A desk camera of about 375 g turns its head quickly, and its base must neither creep nor scratch the desk: the turning reaction is 0.009 N m, and a hand may press down with 100 N. The grip goes under a flat steel plate 41.7 mm square, inside a rim that is 42 square with corners of radius 4 and ends 0.7 below the plate. Seen from the centre, four screw heads, 4 across and 0.5 high, stand out of the plate at (±17, -17) and (±17, -1.5), and a dealer must reach them without damaging the grip.

The grip has to stand below the rim, so 1 mm of silicone on a plate recessed by 0.7 leaves 0.3 proud. I use one full sheet and not four dots, because the robot tips about the outermost edge of its rubber, and a sheet 41.5 square puts that edge 20.75 from the centre. It leaves 0.25 to the rim all round.

Grip is about 3.7 N x 0.5 x 16 mm = 0.03 N m, three times the reaction. Under a hand, 100 N over some 1640 mm² is only 0.06 MPa.

Four holes of 4.8 leave the screw heads open to a key, and the heads stay 0.5 above the desk. The sheet is self-adhesive and cut on a steel-rule die, a cheap tool that suits a few hundred pieces.

CAD program (CadQuery, mm):

```python
"""Foot pad."""

import cadquery as cq

FOOT_W = 44
FOOT_R = 5
PAD_T = 1
PAD_RIM = 1
PAD_PLAY = 0.25
PAD_HOLE = 4.8
SOLE_SCREWS = [(x * 17, y) for x in (-1, 1) for y in (-17, -1.5)]


def foot_block(height, inset=0):
    width = FOOT_W - 2 * inset
    return (
        cq.Workplane("XY")
        .rect(width, width)
        .extrude(height)
        .edges("|Z")
        .fillet(FOOT_R - inset)
    )


pad = (
    foot_block(PAD_T, PAD_RIM + PAD_PLAY)
    .cut(
        # the heads of the sole's screws lie in these
        cq.Workplane("XY")
        .pushPoints(SOLE_SCREWS)
        .circle(PAD_HOLE / 2)
        .extrude(PAD_T)
    )
)

result = pad
```
